Gripper makers plug in at the front of our robot's wrist: one electrical socket and one air outlet. Design what holds the two.

The wrist has a small milled lug facing forward with two M6 threads, one 26 mm above the other. Take the lower one as datum. The lug's face reaches from 16 mm below it to 66 mm above, and from 15 mm on the inner side to 13 mm on the outer side. Cable and hose come from behind, along the outside of a wall whose outer face is 15 mm outward of the datum. They are up to 24 mm thick where they join the fittings.

Both fittings have M20 necks clamped by nuts. Their hexagons are 25 and 28 mm across, and people work them with gloves on. Allow for a 100 N tug forward on either. Damp and dusty; 100 a year.

Both fittings face the same way as the lug, so a flat plate does it with no bends. It is 4 mm mild steel, laser-cut, tumbled because hands come near it, and zinc-plated.

The fittings must sit outside the wall: 15 mm plus half of 24 mm makes 27 mm at least. They sit at 35 mm, one 32 mm below the datum and the other 73 mm below. The 41 mm between them leaves about 10 mm between the hexagons' corners. Each has a 20.4 mm hole, and the screws have two of 6.6 mm.

The plate is wide over the lug and narrows to a leg 36 mm across. Its weakest place is the upper fitting's hole, where 15.6 mm of steel is left. A tug on the lower fitting bends it there with 100 × 41 = 4,100 N mm, which is about 99 MPa against a yield of 235. All corners are rounded to 4 mm.

The part in build123d (millimetres):

```python
"""Socket bracket. x outward, y up, z back toward the lug; the datum, the lower screw, is at (89, 106)."""

from collections import namedtuple
from build123d import *

Holes = namedtuple("Holes", "points way d depth tapped sunk pitch", defaults=(None, None, None))
PX = (1, 0, 0)
CLEAR = {3: 3.4, 4: 4.5, 5: 5.5, 6: 6.6, 8: 9, 10: 11, 12: 13.5, 16: 17.5, 24: 26}
LUG_FRONT, BRACKET_THICK = 283, 4
BRACKET_HOLES = Holes([(LUG_FRONT, y, 89) for y in (106, 132)], PX, 6, 14, "blind")
SOCKET_AT, AIR_AT = (74, 124), (33, 124)  # height and side of the user socket and the air outlet

with BuildPart() as bracket:
    with BuildSketch() as plan:
        Polygon((106, 15), (142, 15), (142, 100), (104, 144), (77, 144), (77, 94), (106, 94), align=None)
        fillet(plan.vertices(), 4)
        with Locations(*[(z, y) for _, y, z in BRACKET_HOLES.points]):
            Circle(CLEAR[6] / 2, mode=Mode.SUBTRACT)
        with Locations(SOCKET_AT[::-1], AIR_AT[::-1]):
            Circle(20.4 / 2, mode=Mode.SUBTRACT)
    extrude(amount=BRACKET_THICK)

result = bracket.part
```
